High-pressure hose leaves the rear end of the drone's spray lance and hangs down to the ground. Left alone, its weight would pull on the fittings inside. Design what carries it, 100 a year.

The lance is a level carbon tube, 38 mm outside and 35 inside. From its rear end, taken as zero, the hose comes out along the axis. It is 12 mm thick, must not bend tighter than 35 mm, and weighs 7.7 kg when full. It should hang beside the tube without rubbing on it.

The tube slides in a clamp whose rear face is 54 mm ahead of zero when the lance is fully forward. Your part should be the stop that ends that travel. Crews now and then ease the hose to reset the lance, so it can't be fixed for good. All of this is wet.

Friction can carry most of the 76 N if the hose is wrapped far enough. I lead it up behind the tube, over the top of a wheel and down the front, about 225 degrees. A releasable strap, which has its own notches in the flanges, holds the hose near the start of the wrap, so 200 of those degrees lie between it and the hanging end. At a friction of 0.3 they leave 76/2.85, about 27 N, for the strap.

The hose's middle runs at a radius of 50 mm, well above its limit of 35. The wheel is set off to one side and skewed by 10 degrees, so the hose leaves it 19 mm beside the tube's axis. There it may lean on the flank of the bracket's own sleeve, but not on the carbon tube. It is 32 mm wide, with a grooved floor, flanges and five spokes.

A slit sleeve, 46 mm across, grips the last 54 mm of the tube with two M3 screws, and its front face is the stop. Behind the tube's end the bore flares so that the hose meets no edge. A shape like this is best sintered, in nylon. The wheel lies flat in the build, so that the pull runs along the layers.

The part in build123d (millimetres):

```python
"""Hose bracket. Ends the lance's forward travel. The hose is wrapped over its wheel, which bears the hanging weight in place of the fittings.
z runs forward along the tube's axis and y up; the tube's rear end, the brief's zero, lies at z = -190."""

import math
from build123d import *

DRAFT = 1
SLIT = 1.2
LEG_Y = 121
EAR_D = 9
EAR_GRIP = 15
NUT_POCKET = 2
LANCE_D = 38
LANCE_BORE = 35
LANCE_BACK = -190
CLAMP_W = 30
HOSE_D, BRACKET_D, BRACKET_END = 12, 46, -196
WHEEL_AT, WHEEL_SKEW, WHEEL_R, WHEEL_RIM_R, WHEEL_W, WHEEL_T = (-10, 50, -202), 10, 50, 54, 32, 4  # WHEEL_R runs to the middle of the hose
WHEEL_FROM, WHEEL_TO, WHEEL_SPOKES, STRAP_AT = 45, 310, (50, 120, 190, 260, 335), 70  # degrees round the wheel, from below
STRAP_W, STRAP_T = 4.8, 1.3
CLEARANCE = {3: 3.4, 4: 4.5, 5: 5.5, 6: 6.6}
NUTS = {3: (5.5, 2.4, 4), 5: (8, 4.7, 6.2)}  # across flats, height of the hexagon and over all
ON_END = (Align.CENTER, Align.CENTER, Align.MIN)
X, Y, Z = Vector(1, 0, 0), Vector(0, 1, 0), Vector(0, 0, 1)


def aim(at, way, out=None):
    """A place whose z points along way and, if given, whose x along out."""
    return Location(Plane(origin=at, x_dir=out, z_dir=way))


def both(points):
    """Points and their twins across the centre plane, in order round an outline."""
    return [*points, *[(-p[0], *p[1:]) for p in points[::-1] if p[0]]]


def block(xs, ys, zs, mode=Mode.ADD):
    with Locations((min(xs), min(ys), min(zs))):
        Box(*[max(v) - min(v) for v in (xs, ys, zs)], align=Align.MIN, mode=mode)


def rod(at, way, d, length, mode=Mode.ADD):
    with Locations(aim(at, way)):
        Cylinder(d / 2, length, align=ON_END, mode=mode)


def bore(at, way, d, length):
    rod(at, way, d, length, Mode.SUBTRACT)


def lead_in(at, way, d):
    """Chamfers the mouth of a bore that runs in along way."""
    cone(at, way, d + 1.2, 1, -35, Mode.SUBTRACT)


def rise(degrees):
    return math.tan(math.radians(degrees))


def cone(at, way, d, length, draft=DRAFT, mode=Mode.ADD):
    """A rod that grows by its draft."""
    with Locations(aim(at, way)):
        Cone(d / 2, d / 2 + length * rise(draft), length, align=ON_END, mode=mode)


def hexagon(at, way, flats, length, mode=Mode.ADD):
    with BuildPart() as prism:
        with BuildSketch():
            RegularPolygon(flats / 2, 6, major_radius=False)
        extrude(amount=length)
    add(aim(at, way, X if abs(Vector(way).Z) == 1 else Z) * prism.part, mode=mode)


def outline(points, inset=0, plane=Plane.XY):
    """A closed polygon as a sketch, drawn in by inset."""
    turn = sum(a[0] * b[1] - a[1] * b[0] for a, b in zip(points, [*points[1:], points[0]]))
    with BuildSketch(plane) as flat:
        Polygon(*(points if turn > 0 else points[::-1]), align=None)
        if inset:
            offset(amount=-inset, kind=Kind.INTERSECTION)
    return flat.sketch


def faceted(corners, wall=0, open_way=0):
    """The convex body through these corners; with wall, the room inside it, which runs out through the top (1) or bottom (-1)."""
    with BuildPart() as body:
        ConvexPolyhedron(corners, align=None)
    if not wall:
        return body.part
    with BuildPart() as room:
        block(*[(min(v) - 10, max(v) + 10) for v in zip(*corners)])
        for face in body.faces():
            if face.normal_at().Z * open_way < 1e-6:
                split(bisect_by=Plane(face).offset(-wall), keep=Keep.BOTTOM)
    return room.part


def ears(places):
    """Lugs for the M3 screw and nut that draw a slit shut; x points away from the tube."""
    with Locations(*places):
        rod((0, 0, EAR_GRIP / 2), -Z, EAR_D, EAR_GRIP + NUT_POCKET)
        block((-9, 0), (-EAR_D / 2, EAR_D / 2), (-EAR_GRIP / 2 - NUT_POCKET, EAR_GRIP / 2))


def ear_holes(places, grip=EAR_GRIP):
    with Locations(*places):
        bore((0, 0, grip), -Z, CLEARANCE[3], 2 * grip)
        bore((0, 0, grip / 2), Z, 6.2, 12)
        hexagon((0, 0, -grip / 2), -Z, NUTS[3][0] + 0.2, 12, Mode.SUBTRACT)


BRACKET_FRONT = -LEG_Y - CLAMP_W / 2
BRACKET_EARS = [aim((0, -BRACKET_D / 2 - 3.5, BRACKET_FRONT - back), X, -Y) for back in (10, 42)]
WHEEL = Pos(WHEEL_AT) * Rot(0, -WHEEL_SKEW, 0) * aim((0, 0, 0), X, -Y)  # x points down, y to the rear; skewed, so that the hose hangs beside the tube


def strap_path():
    """Over the hose and round the wheel's rim, in a plane through the wheel's axis."""
    inner, half = WHEEL_R - HOSE_D / 2 - WHEEL_T, WHEEL_W / 2
    with BuildSketch() as path:
        add(outline([(r, z) for z, r in both([(half, inner), (half, WHEEL_RIM_R - 2), (2, WHEEL_R + HOSE_D / 2)])]))
        fillet(path.vertices(), 1)
    return path.sketch


floor, half = WHEEL_R - HOSE_D / 2, WHEEL_W / 2
with BuildPart() as wheel:
    with BuildSketch(Plane.XZ.rotated((0, 0, WHEEL_FROM))):
        add(outline([(r, z) for z, r in both([(half, floor - WHEEL_T), (half, WHEEL_RIM_R), (half - WHEEL_T, WHEEL_RIM_R), (HOSE_D / 2 + 1, floor + 2), (HOSE_D / 4, floor)])]))
    revolve(axis=Axis.Z, revolution_arc=WHEEL_TO - WHEEL_FROM)
    with Locations(*[Rot(0, 0, turn) for turn in WHEEL_SPOKES]):
        block((0, floor - 1), (-WHEEL_T / 2, WHEEL_T / 2), (-half / 2, half / 2))
    Cylinder(2 * WHEEL_T, half)
    with BuildSketch(Plane.XZ.rotated((0, 0, STRAP_AT))):  # notches in the flanges, for the strap
        offset(strap_path(), amount=2 * STRAP_T)
        add(strap_path(), mode=Mode.SUBTRACT)
    extrude(amount=STRAP_W / 2 + 0.5, both=True, mode=Mode.SUBTRACT)
with BuildPart() as bracket:
    add(WHEEL * wheel.part)
    rod((0, 0, BRACKET_FRONT), -Z, BRACKET_D, BRACKET_FRONT - BRACKET_END)
    add(faceted([(x, y, z) for x, y, end in ((-20, 8, 32), (6, 20, 32), (-4, 30, 26), (-21, 30, 26)) for z in (BRACKET_END, BRACKET_END + end)]))  # the wheel's foot
    ears(BRACKET_EARS)
    bore((0, 0, LANCE_BACK), Z, LANCE_D + 0.05, BRACKET_FRONT - LANCE_BACK)
    lead_in((0, 0, BRACKET_FRONT), -Z, LANCE_D)
    cone((0, 0, LANCE_BACK), -Z, LANCE_BORE - 1, LANCE_BACK - BRACKET_END, 25, Mode.SUBTRACT)
    block((-SLIT / 2, SLIT / 2), (-BRACKET_D, 0), (BRACKET_END, BRACKET_FRONT), Mode.SUBTRACT)
    ear_holes(BRACKET_EARS)

result = bracket.part
```
